Design the plate that spreads a regulator spring's force over a rubber diaphragm. The spring, 15.2 mm across in 2.4 mm wire, presses on top with up to 325 N. The rubber below is 1 mm thick and works in a 22.6 mm chamber; it needs a free band round the plate to roll in, and an effective diameter near 20 mm. A plastic relief seat comes up through the centre on a 7 mm shank and is headed over to 9.6 mm inside the spring. If the outlet is overfed to 1 MPa with the spring slack, the plate rises against a fixed flange with a 16 mm bore and must not bend. Damp air reaches it. 200,000 a year.

A flat disc does everything asked here, so it is stamped from mild steel sheet in one blow and zinc plated against the damp.

The diameter lies between two limits. It must exceed 16 mm to catch the flange, and it must leave the rubber room inside 22.6 mm. At 17.4 mm it overlaps the flange by 0.7 mm all round and leaves a 2.6 mm band for the rubber. The mean of 17.4 and 22.6 mm gives the 20 mm effective diameter.

The 7.2 mm hole passes the shank with 0.1 mm to spare and leaves a 1.2 mm ledge under the headed plastic.

I check the thickness, 1.21 mm, on the overfed case. A disc held at 16 mm under 1 MPa sees 1.24 × 8²/1.21² = 54 MPa, and roughly double at the edge of the hole, which this steel bears without bending for good.

CAD program (CadQuery, mm):

```python
"""Diaphragm plate."""

import cadquery as cq

DISC_D, DISC_T, DISC_HOLE = 17.4, 1.21, 7.2

outer = DISC_D
inner = DISC_HOLE
height = DISC_T

ring = cq.Workplane("XY").circle(outer / 2).circle(inner / 2).extrude(height)

result = ring
```
